Design the rotor shaft of a 1 kW servo motor; it is also the output. Stations are z, rearwards from the motor's mounting face. The customer's end is 19 h6, from z = −35 to −5, with a 6 × 6 × 28 mm key and an M6 centre thread. A 20 mm lip seal runs near z = −1.4. A 20 × 42 × 12 bearing sits at z = 4 to 16, held by a 1.2 mm circlip in front. The rotor core and its rings, bored 22 mm, fill z = 24 to 102 and are pressed on from behind. A brake hub, bored 18, sits at 107.25 to 116.25, and a magnet bored 19 surrounds the shaft from 120.7 to 140. A bearing bored 15 lies at 140.5 to 149.5. The encoder, bored 9, clamps on the end at z = 163 with an M4 screw. Loads are 390 N across at z = −20, 100 N outward, and 9.54 Nm at up to 5000 rpm. We build 20,000 a year.

Stiffness and true running matter more here than strength. At the circlip groove, 19 mm across, bending is 390 × 24 / 673 = 14 MPa and torsion 7 MPa. For these plain C45 will do, turned from 25 mm bar.

Under the seal it won't do soft. The lip's track runs at π × 0.020 × 5000 / 60 = 5.2 m/s, and above 4 m/s a lip seal wants 55 HRC; on soft steel it wears a groove and leaks. So the shaft is induction-hardened from z = −3 to 1, to 55 HRC and 0.5 mm deep, and the track is then plunge-ground, which leaves no lead. The hard band ends 1.7 mm short of the circlip groove, so the groove's corners stay tough.

The bar's full diameter is left as a collar from z = 16 to 24. One side stops the front bearing, the other the rotor's first ring. Apart from the grinding reliefs, the diameters behind it only fall: 22, 21, 18, 17.5, 15 and 9 mm. So core, hub and rear bearing each slide over smaller steps to their own shoulder. Core and hub seats are 0.04 mm over their bores for the press fit.

The 17.5 mm length clears the brake magnet by 0.75 mm all round. The encoder's stub is 0.02 mm under its bore, so the encoder can be turned before it is clamped.

Both ends have centre cones, and all seats are ground between them, the bearings' to k5. No wheel can grind a sharp corner: its rounded edge would leave a fillet, which can hold the bearings and the first ring off their shoulders. So the seats of both bearings, core and hub each have a relief at the shoulder, 1 mm wide and 0.2 mm deep, turned before grinding. The first ring, 3 mm thick, keeps 2 mm of its seat. At the front bearing's relief, 19.6 mm across, bending is at most 390 × 30 / 739 = 16 MPa, which C45 bears as easily. The keyway is milled 3.5 mm deep.

The model, in CadQuery:

```python
"""Shaft."""

from math import radians, tan
import cadquery as cq

LEAD_IN = 0.5
M4 = 4
FRONT_BEARING, FRONT_BEARING_Z = (20, 42, 12), 4  # 6004: bore, outside, width
REAR_BEARING, REAR_BEARING_Z = (15, 32, 9), 140.5  # 6002; it lies 0.5 behind the brake magnet
RETAINER_Z = FRONT_BEARING_Z + FRONT_BEARING[2]
CLIP_GROOVE_D = 19
CLIP_GROOVE_W = 1.3
SHAFT_D, SHAFT_OUT, SHAFT_USABLE = 19, 35, 30
KEY_W, KEY_L, KEY_DEPTH, KEY_Z = 6, 28, 3.5, -19.5
END_THREAD, END_THREAD_L, END_HOLE_L, END_CONE_D = 6, 16, 21, 9.4
COLLAR_D, CORE_SEAT, NECK_D, HUB_SEAT, TAIL_D, STUB_D = 25, 22, 21, 18, 17.5, 9
PRESS, SLIP = 0.04, 0.02
BEARING_PRESS = 0.006
FRONT_JOURNAL, REAR_JOURNAL = FRONT_BEARING[0] + BEARING_PRESS, REAR_BEARING[0] + BEARING_PRESS
CLIP_GROOVE_Z = FRONT_BEARING_Z - CLIP_GROOVE_W
STUB_Z, SHAFT_END_Z, STUB_THREAD_L, STUB_HOLE_L, STUB_CONE_D = 153, 163, 10.5, 13, 5
STACK_L = 72
STACK_Z = 27
BALANCE_T = 3
BRAKE_L = 19.3
BRAKE_SEAT_Z = 140
AIR_GAP = 0.15
ARMATURE_T = 3.8
BRAKE_HUB_L = 9
BRAKE_Z = BRAKE_SEAT_Z - BRAKE_L
ARMATURE_Z = BRAKE_Z - AIR_GAP - ARMATURE_T
BRAKE_HUB_Z = ARMATURE_Z - 0.5 - BRAKE_HUB_L
GRIND_RELIEF_W, GRIND_RELIEF_DEPTH = 1, 0.2  # let the wheel run out at the shoulders


def turned(points):
    """A closed outline of (radius, z), revolved about the z axis."""
    return cq.Workplane("XZ").polyline(points).close().revolve(360, (0, 0), (0, 1))


def blind_hole(diameter, depth, core, thread):
    """A tapped hole from z = 0 downward, with the point of its tap drill."""
    return turned([(0, 0), (diameter / 2, 0), (diameter / 2, -thread), (core / 2, -thread), (core / 2, -depth), (0, -depth - core / 2 / tan(radians(70)))])


def centre(mouth):
    """A 60 degree centre from z = 0 downward."""
    return turned([(0, 0), (mouth / 2, 0), (0, -mouth / 2 / tan(radians(30)))])


def grind_relief(seat, shoulder, way):
    """Points of the relief between a ground seat and its shoulder; the seat lies that way along z from the shoulder."""
    r, edge = seat / 2, shoulder + way * GRIND_RELIEF_W
    return [(r, edge), (r - GRIND_RELIEF_DEPTH, edge), (r - GRIND_RELIEF_DEPTH, shoulder)]


CORE_Z = STACK_Z - BALANCE_T
CORE_END_Z = STACK_Z + STACK_L + BALANCE_T
# The seal's track, z = -3 to 1, is induction-hardened to 55 HRC, 0.5 deep, and plunge-ground without lead
SHAFT_FRONT = [(SHAFT_D / 2 - LEAD_IN, -SHAFT_OUT), (SHAFT_D / 2, LEAD_IN - SHAFT_OUT), (SHAFT_D / 2, SHAFT_USABLE - SHAFT_OUT),
               (FRONT_BEARING[0] / 2, SHAFT_USABLE - SHAFT_OUT + 1.2), (FRONT_BEARING[0] / 2, CLIP_GROOVE_Z),
               (FRONT_JOURNAL / 2, FRONT_BEARING_Z), *grind_relief(FRONT_JOURNAL, RETAINER_Z, -1), (COLLAR_D / 2, RETAINER_Z)]
SHAFT_REAR = [(STUB_D / 2 - LEAD_IN, SHAFT_END_Z), ((STUB_D - SLIP) / 2, SHAFT_END_Z - LEAD_IN), ((STUB_D - SLIP) / 2, STUB_Z),
              (REAR_BEARING[0] / 2 - LEAD_IN, STUB_Z), (REAR_JOURNAL / 2, STUB_Z - LEAD_IN), *grind_relief(REAR_JOURNAL, REAR_BEARING_Z, 1),
              (TAIL_D / 2, REAR_BEARING_Z), (TAIL_D / 2, ARMATURE_Z + 1), ((HUB_SEAT + PRESS) / 2, ARMATURE_Z), *grind_relief(HUB_SEAT + PRESS, BRAKE_HUB_Z, 1),
              (NECK_D / 2, BRAKE_HUB_Z), (NECK_D / 2, CORE_END_Z + 2), ((CORE_SEAT + PRESS) / 2, CORE_END_Z + 0.5), *grind_relief(CORE_SEAT + PRESS, CORE_Z, 1), (COLLAR_D / 2, CORE_Z)]

shaft = turned([(0, -SHAFT_OUT), *SHAFT_FRONT, *SHAFT_REAR[::-1], (0, SHAFT_END_Z)])

clip_groove = (
    cq.Workplane("XY", origin=(0, 0, CLIP_GROOVE_Z))
    .circle(COLLAR_D / 2)
    .circle(CLIP_GROOVE_D / 2)
    .extrude(CLIP_GROOVE_W)
)
keyway = (
    cq.Workplane("XZ", origin=(0, SHAFT_D / 2, KEY_Z))
    .slot2D(KEY_L, KEY_W, 90)
    .extrude(KEY_DEPTH)
)
shaft = shaft.cut(clip_groove).cut(keyway)

for tool in (blind_hole(END_THREAD, END_HOLE_L, 5, END_THREAD_L), centre(END_CONE_D)):
    shaft = shaft.cut(tool.rotate((0, 0, 0), (1, 0, 0), 180).translate((0, 0, -SHAFT_OUT)))
for tool in (blind_hole(M4, STUB_HOLE_L, 3.3, STUB_THREAD_L), centre(STUB_CONE_D)):
    shaft = shaft.cut(tool.translate((0, 0, SHAFT_END_Z)))

result = shaft
```
